An energy chain feeds a lift carriage, and its moving end has to be hung from a horizontal arm on that carriage. The arm is a 41.3 mm square tube with two M6 threads on the centre line of its rear face, 100 mm apart; the datum is midway between them. The chain's end bracket is 160 mm wide, 30 mm high and 10 mm thick. It fixes with two M6 x 16 screws, also 100 mm apart, put in from behind, 75 mm below the datum. Expect 60 N of chain and cable, moving up and down at 340 mm/s. The chain must hang clear of the arm's own screws. We need 24 a year.

Both joints lie in the same plane, one under the other, so a flat plate does it: S235, 6.35 mm thick, laser-cut and painted.

The upper pair of holes is 6.6 mm, clear for screws into the arm. The lower pair is threaded M6, because the chain's screws come from behind and a nut on the far side would be awkward to hold. A 16 mm screw through the 10 mm bracket has 6 mm left, which the 6.35 mm plate just takes without the tip standing out.

The plate is 170 mm wide, so the 160 mm chain end is backed over its whole width. It reaches 12 mm above the upper holes and 33 mm below the lower ones, past the bracket's lower edge. The bracket's top is 60 mm below the arm's screws, well clear of their heads.

CAD program (FreeCAD, mm):

```python
"""Chain plate."""

import FreeCAD as App
import Part
from FreeCAD import Vector

T6 = 6.35
CLEAR = {4: 4.5, 5: 5.5, 6: 6.6, 8: 9, 10: 11, 12: 13.5, 16: 17.5, 20: 22}


def pair(dx, dy, x=0, y=0):
    """Two points, dx and dy apart, about (x, y)."""
    return [(x - dx / 2, y - dy / 2), (x + dx / 2, y + dy / 2)]


CHAIN_BOLTS = 100
CHAIN_PLATE, CHAIN_DROP = (170, 120), 75


def holes(d, points):
    """Round holes through the plate."""
    return [Part.makeCylinder(d / 2, T6 + 2, Vector(x, y, -1)) for x, y in points]


def span(x0, x1, y0, y1, radius):
    """A plate between limits, with rounded corners."""
    box = Part.makeBox(x1 - x0, y1 - y0, T6, Vector(x0, y0, 0))
    corners = [e for e in box.Edges if e.BoundBox.ZLength > T6 / 2]
    return box.makeFillet(radius, corners)


plate = span(-CHAIN_PLATE[0] / 2, CHAIN_PLATE[0] / 2, 12 - CHAIN_PLATE[1], 12, 6)
plate = plate.cut(holes(CLEAR[6], pair(CHAIN_BOLTS, 0)))
plate = plate.cut(holes(6, pair(CHAIN_BOLTS, 0, 0, -CHAIN_DROP)))

result = plate
Part.show(result)
```
